On a lifting tool's handle frame, a post with button boxes hangs under a horizontal 25.4 mm tube, and this piece is the lower half of the clamp that holds it there. The upper half is drawn down by two M5 bolts, 20 mm either side of the tube's axis, each with a lock nut of 8 mm across flats that should need no spanner. The post has an M6 thread, 7.5 mm deep, in its top, directly under the tube. It weighs about 2 kg with its boxes, and hands push on the buttons with up to 100 N. The post's foot is screwed to the frame's lower bar, 562 mm below the tube's axis, so the clamp needn't take that push alone. Make 40 a year.

The post must be screwed on before the clamp closes, from the tube's side, so the M6 screw's head has to vanish under the tube. That sets the height. The tube's radius is 12.7 mm, the head takes 6 mm, and 4 mm of metal stays under it, which with 0.3 mm of clearance makes 23 mm from the axis. A 10 mm screw then reaches 6 mm into the post.

The block is 22 mm wide and 56 mm long, milled from 7075 bar, whose strength suits the thin lugs. Its upper face lies 4 mm below the tube's axis, so the clamp closes on the tube before the halves can meet. The lugs are 6 mm thick. Under each, a slot 8.1 mm wide holds the nut by its flats and is open at the end, so the nut slides in sideways. Anodised.

The part in CadQuery (millimetres):

```python
"""Upright saddle."""

import cadquery as cq

CLEAR = {3: 3.4, 4: 4.5, 5: 5.5, 6: 6.6, 8: 9, 10: 11}  # clearance holes
SINK = {4: 8, 5: 10, 6: 11, 8: 15}  # counterbores for cap screws
TUBE_D = 25.4
CLAMP_W, CLAMP_L, CLAMP_GAP, CLAMP_H, CLAMP_LUG, CLAMP_BOLT = 22, 56, 4, 23, 10, 20
NUT_SLOT = 8.1
BELOW = cq.Workplane("YX")


def clamp_shell(slot):
    """The origin is on the tube's axis, which runs along x; z points down, from the tube to the post."""
    tube = cq.Workplane("YZ").circle(TUBE_D / 2).extrude(CLAMP_W, both=True)
    return (
        cq.Workplane("XY", origin=(0, 0, CLAMP_GAP))
        .box(CLAMP_W, CLAMP_L, CLAMP_H - CLAMP_GAP, centered=(True, True, False))
        .cut(tube)
        .copyWorkplane(cq.Workplane("XY", origin=(0, 0, CLAMP_LUG)))
        .pushPoints([(0, -CLAMP_BOLT - 10), (0, CLAMP_BOLT + 10)])
        .slot2D(23 + slot, slot, 90)
        .cutBlind(CLAMP_H)
        .copyWorkplane(BELOW)
        .pushPoints([(-CLAMP_BOLT, 0), (CLAMP_BOLT, 0)])
        .hole(CLEAR[5])
    )


slot = NUT_SLOT

half = (
    clamp_shell(slot)
    .copyWorkplane(BELOW)
    .cboreHole(CLEAR[6], SINK[6], CLAMP_H - 4)
)

result = half
```
